In a toy quadcopter, a small board with a microSD socket on its underside stands above the main board. This part carries its outer end and steers the card into the slot. Datum: main board's top z = 0, body centre, card entering from +x.

- Upper board's underside: z 2.5. Both boards are 0.8 mm thick with 1.0 mm holes: main board at x 8.65, y ±3.9; upper board at x 7.8, y ±7.6.
- Socket: underside z 1.2, sides y ±6.55, mouth at x 9.3. Its slot runs from z 1.35 to 2.2.
- The card is 11 mm wide, with a grip ridge 0.3 mm deep underneath at its outer end.
- The main board's edge is hollow: x 11 at y 0, about 12.3 at y 6. Nothing may pass it.
- The upper shell's wall stands on that edge. Its window for the card is open over about y ±6.2, from the board up to z 2.4, and the ramps must stand within it.
- A thumb pushes the card with 5 N.
- No screws or glue; 200,000 a year.

One ABS moulding does both jobs. Two posts, 2.7 x 1.8 mm, set the 2.5 mm spacing and stand 0.15 mm clear of the socket's sides. A bar 1.5 mm wide joins them under the socket.

Two ramps rise inward at about 24 degrees, aimed at the slot's floor, so a card held low climbs toward it; the thumb lifts it the last 0.35 mm. Ramps and bar stop at z 1.0: the card's ridge passes at 1.05, and the socket's underside is at 1.2. The ramps are trimmed 0.05 mm inside the board's edge.

Four pegs of 1.06 mm press into the 1.0 mm holes. They are 0.7 mm long and so stay inside the boards. The lower two take the thumb's push: 5 N over 2 x 0.88 mm² is 2.8 MPa. The mould parts at the sole, and its core forms only the lower pegs.

CAD program (CadQuery, mm):

```python
"""Card guide. Two posts carry the recorder board and pass the card's push on to the flight board. Two ramps lead the card from the window up toward its slot, and end under its ridge."""

import math
import cadquery as cq

BOARD_T = 0.8
PLAY = 0.2
WAIST = 11  # from the centre to the middle of a side
WAIST_CORNER = (13.9, 4.15)  # along and across an arm
CARD_WINDOW_HALF = 6.2
HEADER_H = 2.5
RECORDER_X = (-7.5, 9.5)
EAR_L = 3.4
CARD_T = 0.8
CARD_RIDGE_H = 0.3
CARD_MOUTH = 9.3
CARD_SLOT_H = CARD_T + 0.05
CARD_SLOT_UNDER = 0.3
GUIDE_X, GUIDE_BAR_W, GUIDE_POST = (6.7, CARD_MOUTH + 0.1), 1.5, (6.7, 8.5)  # the posts' x, and their y on either side
RAMP_Y, RAMP_TOE = (3.6, CARD_WINDOW_HALF - PLAY), (12, 0.2)  # the toe's x and height
SLOT_FLOOR = HEADER_H - CARD_SLOT_UNDER - CARD_SLOT_H  # what the ramps point at
GUIDE_SILL = SLOT_FLOOR - CARD_RIDGE_H - 0.05  # the top of ramps and bar, which the card's ridge passes over
GUIDE_PEG_D = 1.06
GUIDE_PEG_L = BOARD_T - 0.1
LOWER_PEGS = [(GUIDE_X[1] - GUIDE_BAR_W / 2, side * 3.9) for side in (1, -1)]
UPPER_PEGS = [(RECORDER_X[1] - EAR_L / 2, side * sum(GUIDE_POST) / 2) for side in (1, -1)]


def waist_side(inset):
    """The plan from the centre out to the hollow side that faces +x, between two arms."""
    along, across = WAIST_CORNER[0] - inset, WAIST_CORNER[1] - 0.85 * inset
    x, y = (along + across) / math.sqrt(2), (along - across) / math.sqrt(2)
    return (
        cq.Workplane("XY")
        .moveTo(0, -y)
        .lineTo(x, -y)
        .threePointArc((WAIST - inset, 0), (x, y))
        .lineTo(0, y)
        .close()
    )


def tapered(width, length, corner, height, draft):
    """A block with round corners, of that size at its foot and narrower toward the top."""
    less = height * math.tan(math.radians(draft))
    foot = cq.Sketch().rect(width, length).vertices().fillet(corner)
    top = cq.Sketch().rect(width - 2 * less, length - 2 * less).vertices().fillet(corner - less / 2)
    return cq.Workplane("XY").placeSketch(foot, top.moved(cq.Location(cq.Vector(0, 0, height)))).loft()


peg = (
    cq.Workplane("XZ")
    .polyline([(0, 0), (GUIDE_PEG_D / 2, 0), (GUIDE_PEG_D / 2, GUIDE_PEG_L - 0.2), (GUIDE_PEG_D / 2 - 0.15, GUIDE_PEG_L), (0, GUIDE_PEG_L)])
    .close()
    .revolve(360, (0, 0, 0), (0, 1, 0))
)
ramp = (
    cq.Workplane("XZ", origin=(0, RAMP_Y[0], 0))
    .polyline([(GUIDE_X[1] - 0.05, 0), (RAMP_TOE[0], 0), RAMP_TOE, (GUIDE_X[1] - 0.05, SLOT_FLOOR + 0.05)])
    .close()
    .extrude(RAMP_Y[0] - RAMP_Y[1])
    .intersect(waist_side(0.05).extrude(GUIDE_SILL))
)
post = tapered(GUIDE_X[1] - GUIDE_X[0], GUIDE_POST[1] - GUIDE_POST[0], 0.3, HEADER_H, 1).translate(
    (sum(GUIDE_X) / 2, sum(GUIDE_POST) / 2, 0)
)
bar = tapered(GUIDE_BAR_W, sum(GUIDE_POST), 0.3, GUIDE_SILL, 1).translate((GUIDE_X[1] - GUIDE_BAR_W / 2, 0, 0))

guide = bar.union(post).union(post.mirror("XZ")).union(ramp).union(ramp.mirror("XZ"))
for x, y in UPPER_PEGS:
    guide = guide.union(peg.translate((x, y, HEADER_H)))
for x, y in LOWER_PEGS:
    guide = guide.union(peg.rotate((0, 0, 0), (1, 0, 0), 180).translate((x, y, 0)))

result = guide
```
